- Job: body of a one-cell hand lamp. It joins the tail unit to the lamp unit and carries return current and up to 1.4 W of heat.
- Datum: rear end face. The front end face is at 69.5 mm.
- Cell: up to 14.5 mm across, free to slide.
- Both end units stop on the end faces with the same spigot. Measured inward: 18.2 mm land to 2.8 mm, with an O-ring of 1 mm cord in a 16.8 mm groove at 0.9 to 2.2 mm; M18 × 0.75 from 4.3 to 8.5 mm. The fitted ring is 18.8 mm across.
- A spring clip grips a round 20 mm body over 25 mm of length.
- A plastic sleeve slides on from the front, back to 57 mm. Its three ribs span 20.85 mm and should be 0.15 mm tight between 58.5 and 63 mm, but free ahead of 66 mm.
- Wet hands must hold it while the tail is unscrewed.
- Splashes; 100,000 a year.

The barrel has to conduct both heat and current, so it is aluminium 6061, turned from tube in two chuckings. It is anodised with the threads masked, because the coat insulates.

The 14.8 mm bore gives the largest cell 0.3 mm of play. Both ends have the same socket. A 19.3 mm mouth narrows to 18.4 mm, so the 18.8 mm O-ring enters freely and ends up squeezed by 20%. The thread runs to 9.7 mm with run-out beyond it, so the 8.5 mm spigot stops on the end face and never bottoms.

The waist is 20 mm round from 11.4 to 44 mm, which takes the clip. A band near each end has 20 flats, 21 mm over the corners, for wet fingers. The flats stand above the waist, so the mill never touches it.

From 58.4 to 63 mm the barrel is a round 21 mm seat for the ribs. A 3 mm lead-in then drops to 20.7 mm, which the sleeve passes freely.

The model, in CadQuery:

```python
"""Barrel. Both ends have the same socket. Its bare, greased threads carry the return current."""

import cadquery as cq

barrel_d, barrel_len = 20, 69.5
band_d, band_turned_d, flats = 21, 21.2, 20  # over the corners; before the flats are cut
land_d, land_len = 20.6, 1.4
rear_band_end, front_band_start, front_band_end = 10.8, 44, 58
ring_grooves, ring_groove_r, ring_groove_d = (51, 54.5, front_band_end), 0.5, 20.6  # the flats run out in the last, under the cup
cup_seat_end, cup_lead = 63, 3  # a round seat for the cup's ribs, and its lead-in
cell_bore = 14.8  # takes an IEC LR6 (AA) or a protected 14500 cell, 14.5 at most
edge = 0.3
thread_d = 18
thread_minor = 17.2
thread_len = 4.2
relief_w = 1.5
gland_at = 0.9
pilot_len = 2.8
seal_d, seal_mouth_d, seal_len, run_out = 18.4, 19.3, 3.3, 1.2
stud_len = relief_w + thread_len
spigot_len = pilot_len + stud_len
socket_thread = spigot_len + run_out
socket_len = socket_thread + run_out
seal_mouth = [(seal_mouth_d, 0), (seal_d, gland_at), (seal_d, seal_len)]
head_d = 20.7


def turned(*corners):
    """A round piece from the corners of half its section: (diameter, z)."""
    points = [(d / 2, z) for d, z in corners]
    return cq.Workplane("XZ").polyline(points).close().revolve(360, (0, 0, 0), (0, 1, 0))


rise = (band_turned_d - barrel_d) / 2
socket = [(0, 0), *seal_mouth, (thread_d, seal_len + (seal_d - thread_d) / 2), (thread_d, socket_thread), (thread_minor, socket_thread),
          (thread_minor, socket_len), (cell_bore + 2 * edge, socket_len), (0, socket_len + cell_bore / 2 + edge)]
barrel = turned((cell_bore, 0), (land_d - edge, 0), (land_d, edge / 2), (land_d, land_len - edge), (band_turned_d, land_len),
                (band_turned_d, rear_band_end - rise), (barrel_d, rear_band_end + rise), (barrel_d, front_band_start),
                (band_turned_d, front_band_start + rise), (band_turned_d, front_band_end), (band_d, front_band_end), (band_d, cup_seat_end),
                (head_d, cup_seat_end + cup_lead), (head_d, barrel_len - edge / 2), (head_d - edge, barrel_len), (cell_bore, barrel_len))
grooves = (
    cq.Workplane("XZ")
    .pushPoints([(ring_groove_d / 2 + ring_groove_r, z) for z in ring_grooves])
    .circle(ring_groove_r)
    .revolve(360, (0, 0, 0), (0, 1, 0))
)
around_flats = cq.Workplane("XY").circle(band_d).polygon(flats, band_d).extrude(front_band_end)
barrel = (
    barrel.cut(grooves)
    .cut(around_flats)
    .cut(turned(*socket))
    .cut(turned(*[(d, barrel_len - z) for d, z in socket]))
)

result = barrel
```
